We need the piece that keeps a 5 kg battery from sliding out of the front of a robot. The pack lies on two rails, each 12 mm wide, whose front ends are flush and have an M5 thread. Take the midpoint between these threads as datum: they lie at x ±50, and the pack's underside is 7 mm above them. A foam pad, 110 × 12 mm, sits between your part and the pack, centred 13.5 mm above the datum.

The pack's handle begins 39 mm above the datum and must stay free. The side walls are at x ±72. In the worst bump the robot stops from 1.2 m/s in 8 mm, so the pack pushes with 5 × 90 = 450 N. A technician removes the part at every battery change. 200 a year.

A flat strip across both rail ends does this; nothing needs folding. Two M5 screws through 5.5 mm holes at x ±50 hold it, so a battery change costs two screws.

It is 120 mm long, which covers the pad and leaves 12 mm to each side wall. It reaches from 8 mm below the screws to 20 mm above them: just enough to back the whole pad, and well under the handle.

For the bump I treat it as a beam between the screws: 450 × 100 / 8 = 5.6 N m on a 28 × 3 mm section is about 134 MPa. S235 yields at 235, so 3 mm holds; 2 mm would reach about 300 MPa and bend. It is laser cut, its corners are rounded to 5 mm for the hands that reach past it, and it is powder coated.

The part in build123d (millimetres):

```python
"""Battery bar."""

from build123d import *

STOP_T = 3
RAIL_X = 50
CLEAR = {2: 2.4, 2.5: 2.9, 3: 3.4, 4: 4.5, 5: 5.5, 6: 6.6}  # ISO 273, medium


def holes(d, spots=((0, 0),), depth=None):
    with Locations(*spots):
        Hole(d / 2, depth)


def both_sides(spots):
    return [(side * x, y) for side in (-1, 1) for x, y in spots]


height = 28

with BuildPart() as stop:
    with BuildSketch(), Locations((0, height / 2 - 8)):
        RectangleRounded(2 * RAIL_X + 20, height, 5)
    extrude(amount=STOP_T)
    holes(CLEAR[5], both_sides([(RAIL_X, 0)]))

result = stop.part
```
